Behind the top and bottom edges of a cabinet's two door openings we want a strip that keeps the doors from being pushed in and covers most of the gap there. One design should serve both places, which makes 600 a year.

Take the opening's edge and the frame's outer face as datums. The frame is 2 mm sheet. The doors lie flush in it with a 2 mm gap, and their rear edges are 18 behind the face. They shut against a channel on the centre post, which is 74 wide and ends 13 inside the opening's edge. The strip mustn't touch the doors before that channel does, or they will bind by the hinges.

At the bottom the strip has to pass between two sills 704 apart, and the floor's flange comes to within 25 of the opening's edge. The only load is a push by hand. Indoors.

The doors must meet the post's channel first, so the stop's lip stands 19 mm behind the frame's face, 1 mm clear of the shut doors. A door that is pushed in at top or bottom touches it after that 1 mm.

The lip reaches 12 mm into the opening. That puts 10 mm of it behind the door, across the 2 mm gap, and leaves 1 mm to the end of the post's channel.

The section is a Z with two bends: a flange to weld to the back of the frame, a web level with the opening's edge, and the lip. The flange is 20 mm wide, which keeps it 5 mm from the floor's flange. At 690 mm long the stop passes between the sills with 7 mm at each end, and the same piece, turned over, fits at the top.

It is 2 mm DC01, laser cut, bent, and powder coated with the welded cabinet.

The model, in CadQuery:

```python
"""Door stop. Y = 0 is the opening's edge, with the opening toward -Y; Z = 0 is the back of the frame, 2 behind its outer face."""

import cadquery as cq

SHEET = 2
WIDTH = 900
SIDE_X = WIDTH / 2 - SHEET  # face that carries a side panel
DOOR_DEEP = 18
STOP_LIP = 12
FLANGE = 20
SILL_W = 96
FLOOR_W = 2 * (SIDE_X - SILL_W)

deep = DOOR_DEEP + 1
length = FLOOR_W - 14
near = cq.selectors.NearestToPointSelector

stop = (
    cq.Workplane("YZ", origin=(-length / 2, 0, 0))
    .polyline(
        [
            (FLANGE, 0),
            (0, 0),
            (0, SHEET - deep),
            (-STOP_LIP, SHEET - deep),
            (-STOP_LIP, -deep),
            (SHEET, -deep),
            (SHEET, -SHEET),
            (FLANGE, -SHEET),
        ]
    )
    .close()
    .extrude(length)
    # outside of the bends
    .edges(near((0, 0, 0)) + near((0, SHEET, -deep)))
    .fillet(2 * SHEET)
    # inside of the bends
    .edges(near((0, SHEET, -SHEET)) + near((0, 0, SHEET - deep)))
    .fillet(SHEET)
)

result = stop
```
